This is the bearing housing at the centre of a swinging steel beam that carries a vehicle's two rear casters. It takes two flanged bushes, each with a seat 24.05 mm in diameter and 20 mm long and a flange 2 mm thick and 30 mm across, and it must fit with them between two fixed supports 48 mm apart, with 1 mm of end play. The beam is a 10 mm plate of weldable steel, its front face 32 mm behind the housing's front end, and can spare a hole of up to 31 mm; a bump tilts the joint with about 180 N m. We need 200 a year.

The supports set the length: 48 less two flanges and 1 mm of play leaves 43 mm. I turn it from S235 bar, which welds readily to the plate.

The outside steps from 32 mm to a 30 mm spigot, 11 mm long. The spigot goes through the plate and stands 1 mm out behind; the shoulder stops against the front face, so the beam's position along the pin is set before any weld is laid. The plate is welded round its front face only. Behind, 1 mm of chamfered spigot is too little for a sound bead, and one 3 mm high would touch the support when the end play is taken up. So the front bead must carry the whole tilting moment, and I count nothing on the fit. With 4 mm legs its throat is 2.8 mm and its section modulus π × 32² × 2.8 / 4 = 2250 mm³; 180 N m then stresses it to 80 N/mm², against the 208 N/mm² or so that a fillet weld in S235 may bear.

With a 24 mm bore the wall is 4 mm, and 3 mm at the spigot. Welding would pull so thin a wall out of round, so the bore is reamed to H7 afterwards. Chamfers of 0.5 mm at both ends lead the bushes in.

The model, in build123d:

```python
"""Beam boss, about the middle of its length. Z points to the rear, so the front end is at z = -21.5."""

from build123d import *

LEAD_IN = 0.5
BUSH_D = 24
BEAM_BOSS_D = 30
BEAM_BOSS_SHOULDER = 32
BEAM_BOSS_L = 43
BEAM_SPIGOT = 11


def turned(profile):
    """Revolves a profile of (radius, z) about Z."""
    with BuildPart(mode=Mode.PRIVATE) as part:
        with BuildSketch(Plane.XZ):
            Polygon(*profile, align=None)
        revolve(axis=Axis.Z)
    return part.part


r, s, b, h = BEAM_BOSS_D / 2, BEAM_BOSS_SHOULDER / 2, BUSH_D / 2, BEAM_BOSS_L / 2
with BuildPart() as part:
    add(turned([(b, -h), (s, -h), (s, h - BEAM_SPIGOT), (r, h - BEAM_SPIGOT), (r, h), (b, h)]))
    rims = part.edges().filter_by(GeomType.CIRCLE).group_by(Axis.Z)
    chamfer(rims[0] + rims[-1], LEAD_IN)

result = part.part
```
